The right side of a moving table runs on a guide rail 15 mm wide and 630 mm long, and this part carries that rail above a painted, unmachined deck. From the middle of its length, the deck has M5 threads at ±90 and ±270 mm, and the rail has eleven M4 screws at 60 mm pitch, the middle one at zero, which reach 6.3 mm below it. The guide block's centre travels from -228 to +272 mm with up to 300 N on it; the rail's seat may lie 15 to 25 mm above the deck, since a spacer above makes up the rest. 120 a year, indoors.

The rail takes the shape of whatever it is screwed to, and a painted deck is no seat for it. A flat bar of 6061-T6, faced on both sides, gives it one.

The bar is 38.1 mm wide and is faced to 18.5 mm. That depth holds blind M4 threads of 9 mm with their 12 mm drill holes. It also lets the M5 heads sink 8.5 mm, clear of the rail that covers them, with 10 mm of metal below.

At 640 mm it is 10 mm longer than the rail. The four deck screws fall midway between rail screws, 30 mm from the nearest, so no hole cuts into another.

All holes are made in the second clamping, from the rail's side. The order of fitting follows from this: riser first, then the rail over its screws.

CAD program (CadQuery, mm):

```python
"""Riser."""

import math
import cadquery as cq

PITCH = {3: 0.5, 4: 0.7, 5: 0.8, 6: 1, 8: 1.25, 14: 1}  # M14 is a fine thread
TAP_DRILL = {3: 2.5, 4: 3.3, 5: 4.2, 6: 5, 8: 6.8, 14: 13}
CLEAR = {3: 3.4, 4: 4.5, 5: 5.5, 6: 6.6, 8: 9}
COUNTERBORE = {3: 6.2, 4: 7.5, 5: 9.5, 6: 11}
RISER_W = 38.1
RISER_H = 18.5
RISER_L = 640
SIDE_RAIL_LENGTH = 630
SIDE_RAIL_PITCH = 60
RISER_SCREWS = (-270, -90, 90, 270)  # from its middle


def tap(body, points, m, depth):
    """Blind threads, with the tap drill three pitches deeper."""
    return (
        body.faces(">Z").workplane()
        .pushPoints(points).hole(m, depth)
        .faces(">Z").workplane()
        .pushPoints(points).hole(TAP_DRILL[m], depth + math.ceil(3 * PITCH[m]))
    )


def row(length, pitch):
    """A rail's holes, about its middle."""
    count = int((length - 10) // pitch) + 1
    return [(k - (count - 1) / 2) * pitch for k in range(count)]


riser = (
    cq.Workplane("XY")
    .box(RISER_L, RISER_W, RISER_H, centered=(True, True, False))
    .faces(">Z").workplane()
    .pushPoints([(x, 0) for x in RISER_SCREWS])
    .cboreHole(CLEAR[5], COUNTERBORE[5], 8.5)
)
riser = tap(riser, [(x, 0) for x in row(SIDE_RAIL_LENGTH, SIDE_RAIL_PITCH)], 4, 9)

result = riser
```
